The user lifts a hot plate's lid by this knob, with finger and thumb, many times a day. 300 are made a year.

What it meets, measured from the mouth of the insulating block that holds it:
- The block has an 8 mm bore, 17 deep; at its bottom is steel at up to 110 °C, which the knob must not touch.
- An M4 set screw with its axis 5 mm below the mouth locks the knob. It must be possible to pull the knob out again after the screw has marked it.
- A hot guard, its top 20 mm below the knob's axis, ends 4 mm behind the mouth; fingers must stay clear of it.

It should look and feel like metal, stay below 55 °C, resist isopropanol and bear 30 N in any direction.

Everything here is round, so it is turned from bar and polished. Stainless 303 cuts freely and needs no coating that isopropanol could attack.

The grip is 22 across and 15 long with 1 mm chamfers. It starts 4 mm out from the block, 8 mm clear of the guard's face, so that air passes between grip and block and only the stem carries heat.

The stem is 7.95 in diameter, 0.05 under the bore. It enters 14 mm and ends 3 mm short of the hot steel. With 30 N at the grip's middle, 11.5 mm out and so 16.5 mm from the set screw's axis, it sees about 18 MPa at the groove, its thinnest section.

A groove 6.5 in diameter and 4.5 wide, centred 5 mm below the mouth, takes the set screw. It locks the knob lengthways, and any burr the screw raises stays below the stem's surface, so the knob still comes out.

The part in build123d (millimetres):

```python
"""Knob. z = 0 is the mouth of the handle block."""

from build123d import *

SHAFT_PLAY = 0.05
BLOCK_T = 17
KNOB_D = 22
KNOB_L = 15
KNOB_EDGE = 1
STEM_D = 8
STEM_FREE = 4
LOCK_H = 12
STEM_IN, GROOVE_D, GROOVE_W = 14, 6.5, 4.5
LOW, HIGH = (Align.CENTER, Align.CENTER, Align.MIN), (Align.CENTER, Align.CENTER, Align.MAX)

with BuildPart() as knob:
    with Locations((0, 0, STEM_FREE)):
        Cylinder(KNOB_D / 2, KNOB_L, align=LOW)
        chamfer(knob.edges().filter_by(GeomType.CIRCLE), KNOB_EDGE)
        Cylinder((STEM_D - SHAFT_PLAY) / 2, STEM_FREE + STEM_IN, align=HIGH)
    chamfer(knob.edges().sort_by(Axis.Z)[0], KNOB_EDGE / 2)
    with BuildSketch(Plane.XZ), Locations((GROOVE_D / 2, LOCK_H - BLOCK_T)):
        Rectangle(STEM_D, GROOVE_W, align=(Align.MIN, Align.CENTER))
    revolve(mode=Mode.SUBTRACT)

result = knob.part
```
